A small gearmotor steers the tail roller of a robotic mower through one spur pair with a ratio of 3. You design the driving gear.

Take heights from the deck that the motor hangs under:
- Motor shaft: 6 mm across, with a flat 2.5 mm from the axis between 5 and 15 mm. Its gearbox must not be loaded by pressing anything on.
- Driven gear: glass-filled nylon, 57 teeth, module 1, 20 degrees, no shift, from 6 to 14 mm. The axes are 38 mm apart.
- Two screw heads on the deck, 11 mm to either side of the shaft, rise to 1.7 mm.

The tooth force peaks at 105 N. Motion is slow, back and forth, in a dry, greased housing, for 60,000 mowers a year.

Ratio and centre distance call for 19 teeth of module 1. At this number, pressing powder and sintering gives teeth, bore and flat in one stroke, where hobbing would cut each piece.

The gear is a plain prism, 10 mm long, as a press likes it. It stands out 1 mm beyond the nylon gear at each end, so small errors in height cost no tooth width. Over the 8 mm that mesh, the root stress is about 105 / (8 × 1 × 0.31) = 42 MPa, little for sintered steel. Against nylon it needs no hardening.

The bore is 6.05 mm with a flat 2.525 mm from the axis. It slips on by hand and is held by retaining compound, so the gearbox takes no pressing force; the flat carries the torque. From bore to tooth root there are 5.2 mm of metal, plenty beside the flat's corners.

CAD program (CadQuery, mm):

```python
"""Steering pinion, about the motor shaft's axis. Heights count from the floor under the mower; the deck's top lies at z = 168."""

import math
import cadquery as cq

STEER_MODULE = 1
STEER_PINION_TEETH = 19
STEER_GEAR_Z = 174
STEER_SHAFT_D, STEER_SHAFT_FLAT = 6, 2.5


def polar(r, degrees, about=(0, 0)):
    return (about[0] + r * math.cos(math.radians(degrees)), about[1] + r * math.sin(math.radians(degrees)))


def gear(module, teeth, shift=0, backlash=0.08, tip=1.0, root=1.25, z=0):
    """Involute teeth at 20 degrees, one of them on +x."""
    pitch, alpha = module * teeth / 2, math.radians(20)
    base, outer, inner = pitch * math.cos(alpha), pitch + module * (tip + shift), pitch - module * (root - shift)
    involute = lambda a: math.tan(a) - a
    half = lambda r: math.degrees((module * (math.pi / 2 + 2 * shift * math.tan(alpha)) - backlash) / (2 * pitch) + involute(alpha) - involute(math.acos(base / max(r, base))))
    start = max(base, inner)
    middle = start * 0.6 + outer * 0.4
    p = lambda r, way, k=0: polar(r, 360 * k / teeth + way * half(r))
    profile = cq.Workplane("XY", origin=(0, 0, z)).moveTo(*p(inner, -1))
    for k in range(teeth):
        if k > 0:
            profile = profile.lineTo(*p(inner, -1, k))
        if inner < base:
            profile = profile.lineTo(*p(start, -1, k))
        profile = (
            profile.threePointArc(p(middle, -1, k), p(outer, -1, k))
            .lineTo(*p(outer, 1, k))
            .threePointArc(p(middle, 1, k), p(start, 1, k))
        )
        if inner < base:
            profile = profile.lineTo(*p(inner, 1, k))
    return profile.close()


def flatted(d, flat, z=0):
    """A round with one flat, which faces +y."""
    x = math.sqrt(d * d / 4 - flat * flat)
    return cq.Workplane("XY", origin=(0, 0, z)).moveTo(-x, flat).threePointArc((0, -d / 2), (x, flat)).close()


# It slips onto the motor's shaft, whose flat drives it, and is held there by retaining compound
pinion = (
    gear(STEER_MODULE, STEER_PINION_TEETH, z=STEER_GEAR_Z - 1)
    .extrude(10)
    .rotate((0, 0, 0), (0, 0, 1), -90)
    .cut(flatted(STEER_SHAFT_D + 0.05, STEER_SHAFT_FLAT + 0.025, STEER_GEAR_Z - 1).extrude(10))
)

result = pinion
```
